Four rods hang a battery tray 112 mm below a drone's hub, face to face. The hub plate above is 3 mm thick and the tray below is 2.5 mm, both with 3.4 mm holes, and M3 × 8 cap screws are used at both ends. Together the rods carry a 2 kg battery: 5 N each in pull, and the same sideways when the drone brakes at 1 g. The battery slides in between them, with 100 mm between rod axes and 70 mm of battery. Weight matters, and they work outdoors. Demand comes to 1,200 a year.

Pull is trivial; braking decides. With both ends held, the bending is nil at mid-length and grows to 5 N × 44.5 mm = 223 N mm where the shank begins, so a 4 mm aluminium shank sees 35 MPa. That is comfortable for 6061-T6, so the shank can be thin.

A 4 mm end would leave only 0.5 mm around an M3 thread. The ends therefore stay at 5.5 mm for 9.5 mm of length, and 2 mm cones lead down to the shank without a sharp step. The screws reach 5 and 5.5 mm into threads 7 mm deep, so neither bottoms.

The rod is a sawn length of 5.5 mm bright bar, so its ends need no outside turning. It is tapped at both ends first, then waisted against the lathe's centre, because a shank this slender would bend away from the tool. It is anodised.

The part in build123d (millimetres):

```python
"""Tray rod."""

from build123d import *

M3 = 3
STANDOFF_THREAD = 7
PIN_EDGE = 0.3
TRAY_DROP = 112
ROD_D = 4
ROD_END_D, ROD_END_L, ROD_BLEND = 5.5, 9.5, 2

half = [(ROD_END_D / 2, 0), (ROD_END_D / 2, ROD_END_L), (ROD_D / 2, ROD_END_L + ROD_BLEND)]
with BuildPart() as rod:
    with BuildSketch(Plane.XZ):
        Polygon((0, 0), *half, *[(r, TRAY_DROP - z) for r, z in half[::-1]], (0, TRAY_DROP), align=None)
    revolve(axis=Axis.Z)
    rims = rod.edges().filter_by(GeomType.CIRCLE).sort_by(Axis.Z)
    chamfer([rims[0], rims[-1]], PIN_EDGE)
    with Locations(Pos(0, 0, TRAY_DROP), Rot(180, 0, 0)):
        Hole(M3 / 2, STANDOFF_THREAD)

result = rod.part
```
